- Guides a 20 kg battery pack as it is lowered by hand into a drone, and steadies it in flight. Its weight rests elsewhere.
- Datum: the middle of the underside of the pack's lid; y toward the pack's end, z up.
- Pack end: aluminium, outer face at y = 174, with an upright 60 degree dovetail slot, 17.3 mm wide at the mouth and 2.65 deep. The slot is closed below at z = -287.
- A lifting eye comes down to z = -10 above the slot.
- Guide on the aircraft: a plate with its face at y = 180 and an upright groove, 17.6 mm wide, 4.5 deep and about 70 long.
- Sideways push: about 200 N.
- Packs reach 60 °C; dust and rain get in the groove.
- No grease.
- 400 a year.

A dry rail that slides in dusty aluminium should be acetal. At this number it is milled from bar.

Its foot is a dovetail that slips into the pack's slot from above, so it needs no screws. The blade is 17 mm wide, 0.3 mm clear on each flank, and reaches y = 183.5. That leaves 1 mm behind it in the groove and 3 mm of flank to guide it. Over the roughly 70 mm inside the guide, 200 N press with about 1 MPa.

Acetal grows more than aluminium. Over the 275 mm length, from 20 to 60 °C, the difference is about 1 mm. So the rail ends at z = -12, 2 mm below the eye.

The lower end finds the groove by itself: each flank is cut back 3 mm over a height of 10, and the back by 2.5 mm. The outer edges are broken by 0.5 mm.

The model, in FreeCAD:

```python
"""Pack rail."""

import math
import FreeCAD as App
import Part
from FreeCAD import Vector

BOTH = (-1, 1)


def tan(degrees):
    return math.tan(math.radians(degrees))


PACK_HALF_W = 175
PACK_WALL_H = 287
RAIL_W, RAIL_Y, RAIL_ROOT_Y, RAIL_TOP, RAIL_EDGE = 17, 183.5, 171.5, -12, 0.5  # a rail ends short of the lifting eye, so that it can grow on a hot pack
RAIL_FLARE = (PACK_HALF_W - 1 - RAIL_ROOT_Y) * tan(30)  # a 60 degree dovetail holds it in the pack's end
RAIL_BLADE = {1: RAIL_W, -1: 15}
RAIL_TAPER, RAIL_NOSE = (3, 10), 2.5  # the lead-in at a rail's lower end, on its flanks and on its back


def outline(corners):
    """A polygon's face."""
    return Part.Face(Part.makePolygon(corners + corners[:1]))


def rail_corners(blade, play=0):
    """A rail's dovetail, and its blade of this width."""
    neck, w, band = RAIL_W / 2 + play, blade / 2 + play, PACK_HALF_W - 1
    half = [(neck + RAIL_FLARE, RAIL_ROOT_Y - play), (neck, band), *[(w, band + neck - w)] * (w < neck), (w, RAIL_Y - RAIL_EDGE), (w - RAIL_EDGE, RAIL_Y)]
    return half + [(-x, y) for x, y in half[::-1]]


def rail_section(hand):
    return outline([Vector(x, y, RAIL_TOP) for x, y in rail_corners(RAIL_BLADE[hand])])


def rail_taper(hand):
    """The two ends of the slanted cut on one flank, as (x, z)."""
    (inset, length), beyond = RAIL_TAPER, RAIL_W / 2 + 2
    tip = RAIL_BLADE[hand] / 2 - inset
    return (tip, -PACK_WALL_H), (beyond, (beyond - tip) * length / inset - PACK_WALL_H)


hand = 1

tip, root = rail_taper(hand)
rail = rail_section(hand).extrude(Vector(0, 0, -PACK_WALL_H - RAIL_TOP))
for s in BOTH:
    flank = outline([Vector(s * x, 0, z) for x, z in (tip, root, (root[0], tip[1]))])
    rail = rail.cut(flank.extrude(Vector(0, RAIL_Y, 0)))
nose = outline([Vector(-RAIL_W, y, z) for y, z in ((RAIL_Y - RAIL_NOSE, -PACK_WALL_H), (RAIL_Y, -PACK_WALL_H), (RAIL_Y, RAIL_NOSE / tan(30) - PACK_WALL_H))])
rail = rail.cut(nose.extrude(Vector(2 * RAIL_W, 0, 0)))

result = rail.removeSplitter()
Part.show(result)
```
